- Hinges a printed nylon pressure panel to a steel rod, so that the panel can tilt.
- Datum: the rod's axis, at its middle. The rod is 2.96 mm thick.
- Two links hold the rod; their inner faces are 10 mm to each side.
- A spacer and two stop plates, 13.7 mm long together, sit on the rod in the middle. The plates' square ends are 4.4 mm from the axis. They must bear on this part, with an estimated 140 N at full tilt.
- The panel's seat lies 7 mm from the axis. The panel is 40 mm wide at the least, and must not be fitted turned.
- Load: 400 N from panel to rod at every step.
- 60 a year. Sweat.

The part is a flat base for the nylon and two ears for the rod. It is milled from 7075 plate, and both ears are reamed in line so that a close rod slides through. Left bare, 7075 pits in sweat, and faster against a steel rod, so the part is anodised after reaming, 0.01 mm thick. The coat narrows the 3 mm bore by about 0.01 mm, which still leaves the rod 0.03 mm.

The ears are 3 mm thick and stand from 6.9 to 9.9 mm off the middle. They sit right beside the links, 0.1 mm clear, which keeps the rod's bending short, and the 13.8 mm between them takes the spacer and stops. Bearing pressure is 200 N/(3 x 3 mm) = 22 MPa.

The base is a disc 30 mm across and 2.5 mm thick. It spreads 400 N over about 690 mm2, 0.6 MPa on the nylon, and leaves panel all round it for a glued pocket. Its ear side is 4.5 mm from the axis, so the stop plates' ends rest on it with 0.1 mm for glue. One edge has a flat, cut 1.5 mm into the circle, which lets the panel onto the base one way up only. The ears are the same both ways up, so bracket and panel together could still go onto the rod turned: keep the flat at the bottom when the stop plates and the rod go in.

CAD program (CadQuery, mm):

```python
"""Panel bracket. The tilt rod's axis is x; the base lies toward the panel, along +y; z is up.

Anodise it 0.01 thick, after reaming. Keep the flat at the bottom when the stop plates and the rod go in.
"""

import cadquery as cq

PIN_D = 3
END_PLAY = 0.1
LONG_X = 10
EAR_X = LONG_X - END_PLAY
BRACKET_D, BRACKET_T, BRACKET_FLAT, EAR_H, EAR_T, EAR_R = 30, 2.5, 1.5, 4.5, 3, 4
SIDES = (-1, 1)


def bracket_outline(play=0.0):
    """A disc with a flat that clocks it in the panel."""
    return (
        cq.Sketch()
        .circle(BRACKET_D / 2 + play)
        .push([(0, -BRACKET_D)])
        .rect(BRACKET_D, BRACKET_D + 2 * (BRACKET_FLAT - play), mode="s")
        .reset()
    )


part = (
    cq.Workplane("XZ", origin=(0, EAR_H, 0))
    .placeSketch(bracket_outline())
    .extrude(-BRACKET_T)
)
for side in SIDES:
    ear = (
        cq.Workplane("YZ", origin=(side * (EAR_X - EAR_T / 2), 0, 0))
        .moveTo(0, EAR_R)
        .lineTo(EAR_H, EAR_R)
        .lineTo(EAR_H, -EAR_R)
        .lineTo(0, -EAR_R)
        .threePointArc((-EAR_R, 0), (0, EAR_R))
        .close()
        .moveTo(0, 0)
        .circle(PIN_D / 2)
        .extrude(EAR_T / 2, both=True)
    )
    part = part.union(ear)

result = part
```
